The switchgear of a cable winder is assembled on the bench, on one plate, which then goes into its cabinet. Datum: the plate's middle; x right, z up.

- The cabinet's front opening is 250 x 350 mm.
- Four M6 supports at x = ±103, z = ±153 hold the plate 12 mm in front of the back's outer face.
- The cabinet's own M8 socket screws, at x = ±117.5, z = −125 and 100, stand up to 10.8 mm from that face. They must be reachable with a 6 mm key while the plate is in.
- M4 fixings: inverter (1.6 kg) at x = 16 and 104, z = −64 and 94; two rails and a wiring duct at x = −100 and −10, z = 70, −105 and −35.
- About 3 kg in all. The earth terminals clamp to a rail, and the plate must be earthed through it.
- 200 a year.

The key sets the width. At x = 117.5 a 6 mm hexagon reaches in to x = 114, so a plate 224 mm wide leaves it 2 mm. The screw heads lie just under the plate's edge, but 1.2 mm behind it. At 330 mm high, the plate passes the opening with 10 mm to spare at top and bottom.

I use flat 2 mm galvanised sheet, laser-cut, with 5 mm corners. Bare zinc conducts, so the rail earths the plate without any scraping of paint.

Ten M4 fixings get clinch nuts pressed in from behind, in 5.4 mm holes. A thread cut in 2 mm sheet would have under three turns, and loose nuts can't be held once the plate is in the cabinet. The four 6.6 mm holes for the supports leave M6 screws some play.

The model, in OpenSCAD:

```openscad
// Mounting plate, drawn lying flat: the brief's z is y here, and the front face is z = 0.

$fn = 96;

plate_w = 224;  // a key passes beside the plate to the cabinet's screws
plate_h = 330;
plate_t = 2;
plate_r = 5;
plate_hole = 6.6;  // for the supports' M6 screws
clinch_shank = 5.4;
standoff_grid = [206, 306];
inverter_xz = [60, 15];
inverter_holes = [88, 158];
din_holes = 90;
din_x = -55;
din_xzs = [[din_x, 70], [din_x, -105]];
duct_xz = [din_x, -35];
sides = [-1, 1];
standoff_xzs = [for (s = sides, t = sides) [s * standoff_grid[0] / 2, t * standoff_grid[1] / 2]];
inverter_screw_xzs = [for (s = sides, t = sides) inverter_xz + [s * inverter_holes[0] / 2, t * inverter_holes[1] / 2]];
din_screw_xzs = [for (p = din_xzs, side = sides) p + [side * din_holes / 2, 0]];
duct_screw_xzs = [for (side = sides) duct_xz + [side * din_holes / 2, 0]];
plate_nut_xzs = concat(inverter_screw_xzs, din_screw_xzs, duct_screw_xzs);

module holes(points, d) {
    for (p = points)
        translate(p) circle(d = d);
}

module plate() {
    translate([0, 0, -plate_t])
        linear_extrude(plate_t)
            difference() {
                offset(r = plate_r)
                    square([plate_w - 2 * plate_r, plate_h - 2 * plate_r], center = true);
                holes(standoff_xzs, plate_hole);
                holes(plate_nut_xzs, clinch_shank);
            }
}

plate();
```
